Hang a throttle servo under a plywood deck in a drone's tail, so that mechanics can lift it out from above with its mount. Sixty a year, one each.

Datum: the middle of the servo's output face. X runs up along the output, Y fore and aft, Z across.

- Deck: top face at X 31, 6 mm thick. Its window is 60 mm in Y, centred, and runs from Z -49 to 11. Two 2.9 mm tapping screws enter the deck at Y ±39, Z 6.
- Servo: 34 × 30 × 12 mm, hanging down from X 0. Four lugs, 6 × 6 × 1.5 mm, are flush with its face at Z -6, at X -6 and -28, Y ±18. A 52 × 44 mm cover closes that face. The lead leaves below.
- The arm, 20 mm long, points to -Z and needs 7 mm above the output. Its rod, at X 7.6, pulls along Y with up to 75 N.

Engine vibration and some fuel vapour reach it.

Everything below the deck has to pass the 60 mm window, and the ends have to rest on the wood beyond it. So the bracket is a pocket for the servo, a hanger, and an 88 mm bridge on top. The pocket's flange is 52 mm wide in Y, which leaves 4 mm at each end as it lifts out.

The bridge is 12 mm wide and 5 mm thick, with 3.4 mm holes for the deck's screws. The hanger is 30 mm wide and 4 mm thick. The rod pulls 25 mm to one side of it: 75 × 25 = 1.9 N m of twist, or about 12 MPa, which nylon bears.

The bridge needs its 5 mm. The rod also pulls 26 mm below the bridge's middle, which tips it with another 1.95 N m, so each screw holds 25 N up or down and 24 N sideways. Beside the hanger, 24 mm from the screw, that makes 12 MPa through the bridge's thickness and 5 MPa across its width: 17 MPa together, and sintered PA12 breaks at about 48. A 3 mm bridge would bear 40 MPa, which with the engine's vibration leaves too little in reserve. The deck's screws are 13 mm long: they pass right through the 6 mm of wood and end 2 mm below it. Screws of 9.5 mm would reach only 4.5 mm into the wood, point included.

The servo goes into the pocket from the side. Its lugs lie in 1.5 mm seats on four bosses, and 2.2 mm tapping screws through the cover clamp them. Sintered PA12 makes pocket, hanger and bridge as one piece, with no joint for the vibration to loosen, and stands the fuel vapour.

The part in CadQuery (millimetres):

```python
"""Throttle bracket. A servo frame that hangs from a bridge on the tail deck, and lifts out with its servo; in the servo's frame."""

import cadquery as cq

WALL, THIN_WALL = 1.5, 1.2  # sintered nylon
THICK_PLY = 6
PLAY = 0.2  # tabs, tubes and units in their holes
CLEAR_M3 = 3.4
PILOT_SMALL = 1.8
DECK_Z = 410
SERVO, SERVO_ROOM = (34, 30, 12), 7
SERVO_SCREWS, SERVO_LUG, SERVO_LEAD_Y = [(x, y) for x in (-6, -28) for y in (18, -18)], (6, 1.5), 9
SERVO_COVER_X = -14
SERVO_FLANGE = (60, 52, 1.5)
BRACKET_SCREWS, BRACKET_BRIDGE = 78, (12, 88, 5)  # the throttle servo hangs in the tail deck's window; the rod bends the bridge, and its screws are 2.9 x 13
ENGINE = (0, 1715, 365)  # the middle of its back plate
THROTTLE_Z = 20
DECK_TOP = DECK_Z + THICK_PLY


def servo_pocket():
    """The room for a servo, its arm, its lead, its lugs and their screws, in the servo's frame. The lugs seat before the case does."""
    length, width, thick = SERVO
    case = (
        cq.Workplane("XY", origin=(-length / 2, 0, thick / 2 + PLAY))
        .rect(length + 2 * PLAY, width + 2 * PLAY)
        .extrude(-(thick + 3))
    )
    arm = (
        cq.Workplane("XY", origin=(SERVO_ROOM / 2, 0, thick / 2 + PLAY))
        .rect(SERVO_ROOM, width - 6)
        .extrude(-(thick + 3))
    )
    leads = (
        cq.Workplane("XY", origin=(0, 0, 1))
        .pushPoints([(-length - 10, side * SERVO_LEAD_Y) for side in (1, -1)])
        .box(22, 5, 8)
    )
    seats = cq.Workplane("XY", origin=(0, 0, SERVO_LUG[1] - thick / 2)).pushPoints(SERVO_SCREWS)
    lugs = seats.rect(SERVO_LUG[0] + 2 * PLAY, SERVO_LUG[0] + 2 * PLAY).extrude(-4)
    screws = (
        cq.Workplane("XY", origin=(0, 0, SERVO_LUG[1] - thick / 2))
        .pushPoints(SERVO_SCREWS)
        .circle(PILOT_SMALL / 2)
        .extrude(8.5)
    )
    return case.union(arm).union(leads).union(lugs).union(screws)


def make_servo_frame():
    """The pocket with its flange; four screws clamp the cover and the servo's lugs on it."""
    length, width, thick = SERVO
    flange = (
        cq.Workplane("XY", origin=(SERVO_COVER_X, 0, -thick / 2))
        .rect(*SERVO_FLANGE[:2])
        .extrude(SERVO_FLANGE[2] + THIN_WALL)
        .edges("|Z")
        .fillet(6)
    )
    walls = (
        cq.Workplane("XY", origin=((SERVO_ROOM - length) / 2, 0, -thick / 2))
        .rect(length + SERVO_ROOM + 2 * WALL, width + 2 * WALL)
        .extrude(thick + WALL)
        .edges("|Z")
        .fillet(2)
    )
    bosses = (
        cq.Workplane("XY", origin=(0, 0, -thick / 2))
        .pushPoints(SERVO_SCREWS)
        .circle(3.5)
        .extrude(thick + WALL)
    )
    return flange.union(walls).union(bosses).cut(servo_pocket())


deck, (width, length, thick) = DECK_TOP - (ENGINE[2] + THROTTLE_Z), BRACKET_BRIDGE
arm = cq.Workplane("XY", origin=(SERVO_ROOM, 0, SERVO[2] / 2 + WALL - 4)).box(
    deck - SERVO_ROOM + thick, SERVO[1], 4, centered=(False, True, False)
)
bridge = (
    cq.Workplane("YZ", origin=(deck, 0, SERVO[2] / 2))
    .slot2D(length, width)
    .extrude(thick)
)
holes = (
    cq.Workplane("YZ", origin=(deck, 0, SERVO[2] / 2))
    .rarray(BRACKET_SCREWS, 1, 2, 1)
    .circle(CLEAR_M3 / 2)
    .extrude(thick)
)

result = make_servo_frame().union(arm).union(bridge.cut(holes))
```
